In a robot's shoulder, a bundle of leads 17.6 mm across passes through the middle of a motor and its reducer. Something has to keep the bundle off the spinning shaft. 300 a year.

Positions are from the inner end of the seat in the reducer's output:

- The seat is a bore of 21.5 mm, 13 mm long toward the front. Behind it the hole opens to 40.9 mm. The part goes in from behind and turns slowly with the output.
- From 0.5 to 152 mm behind, a bore of 24 mm spins round it at 3000 rpm. They must never touch.
- The leads must be guarded past both ends of that bore and out through the front of the seat.
- A nylon bushing is bonded over each end: 24 mm outside, 21.66 mm bore, 4 mm deep, with a lip of 19 mm bore.
- Allow 10 N of side push from the leads at the rear end, which has no support.

This is a long cantilever in a narrow gap, so I check whether it can reach the spinning bore. A 22 × 1.5 mm tube leaves 1 mm all round and 19 mm inside for the 17.6 mm bundle. Under 10 N its free end bends 0.01 mm. Tilt in the seat matters more: 0.04 mm of play over 13 mm becomes about 0.5 mm at the far end of the shaft, which still leaves half the gap.

The tube is 176 mm long. It ends 157 mm behind the datum, 5 mm past the spinning bore, and 19 mm in front, 6 mm beyond the seat. The rear bushing is as wide as that bore and takes up 4 of the 5 mm, so it stays 1 mm clear of the shaft's end.

Stainless tube comes in this size and needs no coating that would upset the fit. Only the ends are turned, to 21.46 mm: 19 mm long at the front for seat and bushing, 4.5 mm at the rear. The small step at the front seat sets the depth when the tube is bonded in. All end edges are broken by 0.25 mm.

CAD program (build123d, mm):

```python
"""Cable tube 2. z = 0 is the reducer's back, 47 mm behind the inner end of the seat; z points to the front."""

from dataclasses import dataclass
from build123d import *

STOCK = 2.5
LEAD_IN, FIT = 0.5, 0.04  # chamfer on seats; play of a pilot or of a bonded seat
NOTCH = (4, 4, 1)  # zero notches: gauge pin, depth along the axis, the pin's middle inside the rim
TUBE_BUSHING = (4, 2.5)  # a nylon bushing is bonded over each end of a cable tube: its skirt, its rounded lip


@dataclass(frozen=True)
class Drive:
    """The hollow drive of axis 2 or 3. rear: the y of the reducer's back; seat, top, out: its flange and its output from there."""
    rear: float
    seat: float
    top: float
    out: float
    body_d: int
    flange_d: int
    case: tuple  # bolt circle, thread, length
    out_d: int
    output: tuple
    stator_d: int
    stack: int
    gap_d: int
    rotor_bore: int
    can_d: int
    foot_d: float
    foot: tuple
    stop: int  # the middle one of the three case screws that hold the stop dog

    @property
    def place(self):
        return Pos(0, self.rear, 0) * TO_FAR

    @property
    def can(self):
        return self.stack + CAN_EXTRA

    @property
    def dog_w(self):
        return 2 * self.case[1]

    @property
    def dog_pin(self):
        """Diameter, length and depth in the casting of the dog's two dowels."""
        return {5: (5, 40, 12), 4: (4, 30, 8)}[self.case[1]]


DRIVE_2 = Drive(26, 28, 44, 60, 113, 133, (123, 5, 25), 100, (76, 8, 25), 85, 30, 63, 51, 95, 111, (103, 4, 16), 4)
CAN_EXTRA = 30
AXIS_TUBE, TUBE_OUT, TUBE_BACK = (22, 1.5), 92, 50
TO_FAR = Rot(-90, 0, 0)
UP = (Align.CENTER, Align.CENTER, Align.MIN)


@dataclass(frozen=True)
class Notch:
    """Half of a zero mark, in the rim of a face: a gauge pin lies in both halves when the axis stands at zero. The plane's x points outward from the pin."""
    name: str
    plane: Plane
    depth: float = NOTCH[1]


@dataclass(frozen=True)
class Facing:
    """A machined face: the casting's stock comes off it over a rectangle about the plane's origin."""
    name: str
    plane: Plane
    size: tuple


def lathe(outline, plane=Plane.XY):
    """A body of revolution about the plane's normal, from (radius, height) corners."""
    with BuildPart() as body:
        with BuildSketch(Plane.XZ):
            Polygon(*outline, align=None)
        revolve(axis=Axis.Z)
    return body.part.moved(plane.location)


def machine(*features):
    """Cuts faces and holes in the piece that is being built."""
    for feature in features:
        if isinstance(feature, Facing):
            with Locations(feature.plane):
                Box(*feature.size, 2 * STOCK, align=UP, mode=Mode.SUBTRACT)
        elif isinstance(feature, Notch):
            with BuildSketch(feature.plane) as slot:
                SlotCenterPoint((NOTCH[0], 0), (0, 0), NOTCH[0])
            extrude(slot.sketch, amount=-feature.depth, mode=Mode.SUBTRACT)
        else:
            tool = lathe(feature.outline())
            add([tool.moved(feature.plane.location * Pos(x, y)) for x, y in feature.points], mode=Mode.SUBTRACT)


def steps(outside, inside=(), edge=LEAD_IN):
    """The half section of a turned piece from rows (diameter, from, to), with its outer corners broken."""
    chain = lambda rows: [(d / 2, z) for d, z0, z1 in rows for z in (z0, z1)]
    points = chain(outside) + chain(inside or [(0, outside[0][1], outside[-1][2])])[::-1]
    outline = []
    for before, (r, z), after in zip(points[-1:] + points, points, points[1:] + points[:1]):
        a, b = Vector(r - before[0], z - before[1]), Vector(after[0] - r, after[1] - z)
        size = min(edge, 0.35 * a.length, 0.35 * b.length)
        if r and a.cross(b).Z > 0 and size > 0.15:
            outline += [tuple(Vector(r, z) - a.normalized() * size)[:2], tuple(Vector(r, z) + b.normalized() * size)[:2]]
        else:
            outline.append((r, z))
    return outline


def tube_section(d, wall, z0, z1, seat_from):
    """A cable tube; the end from `seat_from` is turned to be bonded into its seat, and the free end to the same size for its bushing."""
    end, land = seat_d(d) - FIT, TUBE_BUSHING[0] + 0.5
    low, high = (z0 + land, seat_from) if seat_from > (z0 + z1) / 2 else (seat_from, z1 - land)
    return steps([(end, z0, low), (d, low, high), (end, high, z1)], [(d - 2 * wall, z0, z1)], 0.25)


def seat_d(tube_d):
    return tube_d - 0.5


def axis_tube_section(drive):
    return tube_section(*AXIS_TUBE, -drive.can - TUBE_BACK, TUBE_OUT - drive.rear, drive.out - 13)


def turned(section, *cuts):
    with BuildPart() as piece:
        add(lathe(section))
        machine(*cuts)
    return piece.part


result = turned(axis_tube_section(DRIVE_2))
```
